Three of these a craft, 300,000 a year, carry the small wheels of a 52 g foam toy aircraft that may be dropped 1 m onto one wheel or rolled into an obstacle. Taking the axle's middle as datum, the foam's surface is 4 mm up; a pocket of 14.7 by 5.5 mm ends 7.6 mm up and runs forward, 3.5 mm wide, to 10.95 mm ahead of the axle, and from its roof a slot of 10.1 by 1.5 mm goes up another 10.5 mm. The wheel is 12 mm across and 3.2 mm wide at the hub, and turns on a 1.5 mm steel pin, 5.6 mm long, with a 1.6 mm knurl under its head.

Foam can't hold a screw, so the fork spreads its load. Its roof, 14.6 by 5.4 mm, bears on the pocket, and a blade 10 mm wide and 10 mm tall stands in the slot. Barbs bite about 1 mm into the foam on each side and hold the fork while hot-melt glue sets.

PA6 is tough enough for 1 mm walls and keeps its grip on a knurled pin. The two cheeks reach 2.8 mm below the axle and leave the lower half of the wheel's radius free. Inside, the wheel has about 0.2 mm on each side and 0.4 mm ahead and behind. One axle hole is 1.5 mm, for the knurl to bite; the other is 1.6 mm, for the tip to slide in.

A hollow bumper in front meets an obstacle at axle height before the wheel does. Two side pins in the mould form the axle holes in line, and windows in the roof let steel reach under the barbs.

The part in CadQuery (millimetres):

```python
"""Wheel fork."""

import math
import cadquery as cq

DRAFT = 1
FINE_DRAFT = 0.6
WALL = 1
LEAD_IN = 0.3
ROOT = 0.35
PRESS = 0.1
WHEEL_D = 12
AXLE_D = 1.5
FORK, FORK_TOP, FORK_LOW, CHEEK_R = (14.6, 5.4), 7.6, 0.6, 3  # heights from the axle
FORK_WALL, FORK_BOSS_X, FORK_BOSS_D, FORK_BOSS_LOW = 1, -9.2, 3.4, -0.2
PEG, PEG_L, PEG_BARB = (10, 1.4), 10, 1


def lean(height, draft=DRAFT):
    return abs(height) * math.tan(math.radians(draft))


def grown(size, by):
    return size[0] + 2 * by, size[1] + 2 * by


def slab(size, z0, z1, radius=0.0, draft=DRAFT, edge=0.0):
    """A rectangular pad or pocket, of that size at z0 and narrowing up toward z1; edge: the radius of its edges at z1."""
    outline = cq.Sketch().rect(*size)
    if radius:
        outline = outline.vertices().fillet(radius).reset()
    solid = cq.Workplane("XY", origin=(0, 0, z0)).placeSketch(outline).extrude(z1 - z0, taper=draft)
    if edge:
        solid = solid.faces(">Z").edges().fillet(edge)
    return solid


def fork_well():
    """The room for the wheel."""
    return slab(grown(FORK, -FORK_WALL + lean(FORK_TOP + WHEEL_D / 2)), -WHEEL_D / 2, FORK_TOP - FORK_WALL, 0.8, edge=ROOT)


def bumper():
    spread = lean(FORK_TOP - FORK_BOSS_LOW)
    size = grown((FORK_BOSS_D + 0.6, FORK_BOSS_D), spread)
    return slab(size, FORK_BOSS_LOW, FORK_TOP, FORK_BOSS_D / 2 - 0.2 + spread).translate((FORK_BOSS_X + 0.3, 0, 0))


def bumper_hollow():
    return (
        cq.Workplane("XY", origin=(FORK_BOSS_X, 0, FORK_BOSS_LOW))
        .circle((FORK_BOSS_D - 2 * WALL + 0.3) / 2)
        .extrude(6, taper=DRAFT)
    )


def barb_way(side):
    """The window in the fork's roof by which the mould reaches under a barb."""
    top = FORK_TOP + PEG_L / 2
    size = grown((PEG_BARB + 0.1, PEG[1] + 0.2), lean(top, FINE_DRAFT))
    return slab(size, 0, top, draft=FINE_DRAFT).translate((side * (PEG[0] + PEG_BARB + 0.1) / 2, 0, 0))


def axle_hole(side):
    """The knurl bites into the right cheek; the axle's tip slides into the left one."""
    d = AXLE_D + (0 if side > 0 else PRESS)
    return cq.Workplane("XZ").circle(d / 2).extrude(-side * 3 * FORK[1])


def side_view(half, depth):
    """A symmetrical outline, given by its right half, (x, z), and reaching depth to either side of the middle."""
    outline = half + [(-x, z) for x, z in reversed(half)]
    return cq.Workplane("XZ", origin=(0, depth, 0)).polyline(outline).close().extrude(2 * depth)


def fork_side(far=FORK[0]):
    """The fork seen from the side: two cheeks reach down round the axle."""
    half = [(CHEEK_R - 0.8, 0.2 - CHEEK_R), (2 * CHEEK_R, FORK_LOW), (far, FORK_LOW), (far, far)]
    return side_view(half, far).edges("|Y").edges("<Z").fillet(CHEEK_R)


def barbed_peg():
    x, barb = PEG[0] / 2, FORK_TOP + PEG_L / 2
    half = [(x, FORK_TOP), (x, barb), (x + PEG_BARB, barb), (x + PEG_BARB - 0.02, barb + 0.5), (x - LEAD_IN, FORK_TOP + PEG_L)]
    return side_view(half, PEG[1]).intersect(slab((FORK[0], PEG[1]), FORK_TOP, FORK_TOP + PEG_L))


# Drawn about the axle
spread = lean(FORK_TOP + CHEEK_R)
fork = slab(grown(FORK, spread), -CHEEK_R, FORK_TOP, 1 + spread).intersect(fork_side())
# A hollow bumper stands in front of the wheel
fork = fork.union(bumper()).cut(bumper_hollow()).cut(fork_well())
# A barbed blade stands in the slot of the foam
fork = fork.union(barbed_peg())
for side in (1, -1):
    fork = fork.cut(barb_way(side)).cut(axle_hole(side))

result = fork
```
